- A link that props a robot arm from a moving slide; it swings through about 45°.
- Two parallel pivots, 500 mm apart. Datum: one face of the bearings, which lie in one plane.
- Bearings: double-row, 80 mm outside, 40 mm bore, 30.2 mm wide. Nothing may touch the inner rings or shafts within 70 mm diameter.
- A flat ring, 110 mm outside, holds each bearing from the datum side; it has four 6.6 mm holes on a 96 mm circle.
- A wall of the arm passes 8.8 mm beyond the bearings' far face.
- Load: 4.8 kN, mostly push, along the line of the pivots.
- It moves at up to 4 m/s, so mass counts.
- Two needed a year.

A 4.8 kN push is little for a link this thick, so the bearings set the size. I mill it from 36 mm plate of 6061-T6. Each seat is 30.2 mm deep and leaves a 5.8 mm lip with a 70 mm opening, 3 mm clear of the arm's wall. The eyes are 112 mm across, which leaves 16 mm round the bearing for the ring's M6 threads.

Between the eyes the link narrows to 64 mm, with a pocket of 320 × 36 mm, 24 mm deep, to save mass. The section left is 1,440 mm², or 3 MPa of push. The pocket shifts its centre 6.5 mm from the bearings' line, which adds about 4 MPa of bending.

Seats, pocket and threads all open to the same face. Both bores are thus finished in one clamping, which keeps them parallel. The seats are 0.03 mm tight on the outer rings.

The part in build123d (millimetres):

```python
"""Crank. The brief's datum, the bearings' flush face, is z = 36; z = 0 is the lips' outside, toward the arm's wall."""

import math
from collections import namedtuple
from build123d import *

ZN = (0, 0, -1)
PITCH = {3: 0.5, 4: 0.7, 5: 0.8, 6: 1, 8: 1.25, 10: 1.5, 12: 1.75, 16: 2, 20: 2.5}
TAP_DRILL = {3: 2.5, 4: 3.3, 5: 4.2, 6: 5, 8: 6.8, 10: 8.5, 12: 10.2, 16: 14, 20: 17.5}
DRILL_POINT = 118
RACE_D = 80
WIDE_RACE = 30.2  # bearing 3208
HUB_LIP = 70
CRANK_L = 500
CRANK_T = 36
CRANK_EYE = 56
CRANK_WAIST = 64
CRANK_POCKET = (320, 36, 24)
RETAINER_PCD = 96
GRIP = 0.03  # interference of the pressed outer rings
RACE_SEAT = RACE_D - GRIP
Bore = namedtuple("Bore", "at along d depth tap tap_depth end ream cone pitch", defaults=(0, 0, "open", False, 0, 0))


def bolt_circle(pcd, count, start=45):
    return [(pcd / 2 * math.cos(a), pcd / 2 * math.sin(a)) for a in (math.radians(start + 360 * k / count) for k in range(count))]


def blind_thread(at, along, size, depth):
    return Bore(at, along, TAP_DRILL[size], depth + 3 * PITCH[size], size, depth, "point")


def drill(bores):
    """Cuts a table of holes into the piece in hand."""
    cutters = []
    for b in bores:
        plane = Plane(b.at, z_dir=b.along)
        cutters.append(Solid.make_cylinder(b.d / 2, b.depth, plane))
        if b.tap:
            cutters.append(Solid.make_cylinder(b.tap / 2, b.tap_depth, plane))
        if b.cone:
            cutters.append(Solid.make_cone(b.cone / 2, 1, b.cone / 2 - 1, plane))
        if b.end == "point":
            cutters.append(Solid.make_cone(b.d / 2, 0, b.d / 2 / math.tan(math.radians(DRILL_POINT / 2)), plane.offset(b.depth)))
    add(cutters, mode=Mode.SUBTRACT)


CRANK_EYES = ((0, 0), (CRANK_L, 0))
RETAINER_SCREWS = bolt_circle(RETAINER_PCD, 4)
CRANK_BORES = [b for x, y in CRANK_EYES for b in (Bore((x, y, CRANK_T), ZN, HUB_LIP, CRANK_T), Bore((x, y, CRANK_T), ZN, RACE_SEAT, WIDE_RACE, end="flat", ream=True))]
CRANK_BORES += [blind_thread((x + a, b, CRANK_T), ZN, 6, 14) for x, _ in CRANK_EYES for a, b in RETAINER_SCREWS]


def crank_outline():
    with BuildSketch() as shape:
        with Locations(*CRANK_EYES):
            Circle(CRANK_EYE)
        Rectangle(CRANK_L, CRANK_WAIST, align=(Align.MIN, Align.CENTER))
        fillet([v for v in shape.vertices() if abs(abs(v.Y) - CRANK_WAIST / 2) < 0.01], 40)
    return shape.sketch


def crank_pocket():
    with BuildSketch(Plane.XY.offset(CRANK_T)) as pocket:
        with Locations((CRANK_L / 2, 0)):
            SlotOverall(*CRANK_POCKET[:2])
    return pocket.sketch


with BuildPart() as crank:
    extrude(crank_outline(), CRANK_T)
    extrude(crank_pocket(), -CRANK_POCKET[2], mode=Mode.SUBTRACT)
    drill(CRANK_BORES)

result = crank.part
```
